A sealed aluminium housing works submerged in sewage and has two openings for service. Each needs a flat, threaded seat for its hatch. The housing is a 114.3 mm square box tube with a 3.18 mm wall and 6 mm outer corners; the opening in its face is 80 x 184 mm with 10 mm corners, and its centre is the datum. The hatch is a 4.76 mm plate, held by M4 x 10 screws. Its O-ring lies in a 3.2 mm wide groove that follows a rectangle of 82 x 186 mm. The seat has to stay watertight after heat and distortion from joining. 200 are needed a year.

The tube wall is too thin for threads and won't stay flat when welded, so a thick frame goes on it and gets its sealing face afterwards. It is cut from 9.53 mm aluminium plate, welded on round its outside, then milled to 9 mm and tapped.

At 102 mm its width just fits the tube's flat. The 76 x 180 mm opening is 2 mm smaller all round than the tube's, which leaves 1.4 mm of face inside the O-ring groove. Ten M4 screws stand outside the seal, 60 mm apart along the sides and one at the middle of each end. Their threads clear the groove by about 2 mm. The holes are blind, 7.5 mm deep: a through hole would lead water past the seal, under the frame and into the housing. The screws reach 5.2 mm into them.

The model, in build123d:

```python
"""Hatch frame."""

import math
from build123d import *

def grid(xs, ys):
    return [(x, y) for x in xs for y in ys]


WINDOW = (80, 184)
WINDOW_R = 10
HATCH_FRAME = (102, 206)
FRAME_LIP = 2
FRAME_T = 9
FRAME_THREAD = 7.5
HATCH_SCREWS = grid((-46.5, 46.5), (-90, -30, 30, 90)) + grid((0,), (-98.5, 98.5))


def level(z):
    return Plane.XY.offset(z)


def rounded(points, radii, closed):
    """Lines through points, each corner rounded by its radius."""
    corners, edges = [], []
    for k, (point, radius) in enumerate(zip(points, radii)):
        if radius and (closed or 0 < k < len(points) - 1):
            a, b = ((points[i % len(points)] - point).normalized() for i in (k - 1, k + 1))
            half = math.radians(a.get_angle(b) / 2)
            reach = radius / math.tan(half)
            corners.append([point + a * reach, point + (a + b).normalized() * (radius / math.sin(half) - radius), point + b * reach])
        else:
            corners.append([point])
    for corner, following in zip(corners, corners[1:] + corners[:closed]):
        if len(corner) > 1:
            edges.append(Edge.make_three_point_arc(*corner))
        if (following[0] - corner[-1]).length > 1e-6:
            edges.append(Edge.make_line(corner[-1], following[0]))
    return Wire(edges)


def poly(*corners, r=0):
    """A face with corners (x, y), or (x, y, radius)."""
    return Face(rounded([Vector(*c[:2]) for c in corners], [c[2] if len(c) > 2 else r for c in corners], True))


def rect(x0, x1, y0, y1, r=0):
    return poly((x0, y0), (x1, y0), (x1, y1), (x0, y1), r=r)


def centred(width, height, r=0, at=(0, 0)):
    return rect(at[0] - width / 2, at[0] + width / 2, at[1] - height / 2, at[1] + height / 2, r)


def disc(d, at=(0, 0)):
    return Face(Wire.make_circle(d / 2, Plane((*at, 0))))


def pad(plane, faces, depth, both=False, mode=Mode.ADD):
    """Sketches faces on plane and extrudes them."""
    with BuildSketch(plane) as sketch:
        add(faces)
    extrude(sketch.sketch, depth, dir=plane.z_dir, both=both, mode=mode)


def cut(plane, faces, depth, both=False):
    pad(plane, faces, depth, both, Mode.SUBTRACT)


def holes(plane, spots, d, depth, both=False):
    cut(plane, [disc(d, tuple(spot)[:2]) for spot in spots], depth, both)


thickness = FRAME_T

with BuildPart() as part:
    pad(Plane.XY, centred(*HATCH_FRAME, 5), thickness)
    cut(Plane.XY, centred(*(size - 2 * FRAME_LIP for size in WINDOW), WINDOW_R - FRAME_LIP), thickness)
    if thickness == FRAME_T:
        holes(level(FRAME_T), HATCH_SCREWS, 4, -FRAME_THREAD)

result = part.part
```
